Please design the fixing point under the top cover of a mantel clock. The cover is 1.5 mm polished brass sheet, and nothing may show on its upper face. It rests on a hollow moulding, with its underside 11 mm above the ceiling plate's top face. The ceiling plate is 2 mm thick and has a 3.4 mm clearance hole at each fixing point. An M3 × 6 pan head screw comes up through it from inside the case and must draw the cover down firmly onto the moulding; allow for 200 N of pull. There is free space for 10 mm round the screw's axis. The clock stands indoors. Two per clock make 600 a year.

Since the cover's face must stay clean, the boss is soldered to its underside. Brass suits both the solder and the tapped thread, and a round piece is quickly turned from bar.

A 14 mm flange, 1.5 mm thick, gives the solder about 147 mm² round the bore. The 200 N pull is then 1.4 MPa. Below the flange, 8 mm is enough round an M3 thread.

The boss is 10.8 mm long and ends 0.2 mm above the ceiling plate. Without that gap it could meet the plate before the cover sat on the moulding. The screw reaches 4 mm above the plate, so 3.8 mm of thread engage. The thread runs right through, which leaves no blind end to tap.

The part in FreeCAD (millimetres):

```python
"""Cover boss."""

import FreeCAD as App
import Part
from FreeCAD import Vector

CORNICE_H = 11

boss = Part.makeCylinder(8 / 2, CORNICE_H - 1.5 - 0.2, Vector(0, 0, 0.2))
boss = boss.fuse(Part.makeCylinder(14 / 2, 1.5, Vector(0, 0, CORNICE_H - 1.5)))
boss = boss.cut(Part.makeCylinder(3 / 2, CORNICE_H + 2, Vector(0, 0, -1)))  # M3

result = boss.removeSplitter()
Part.show(result)
```
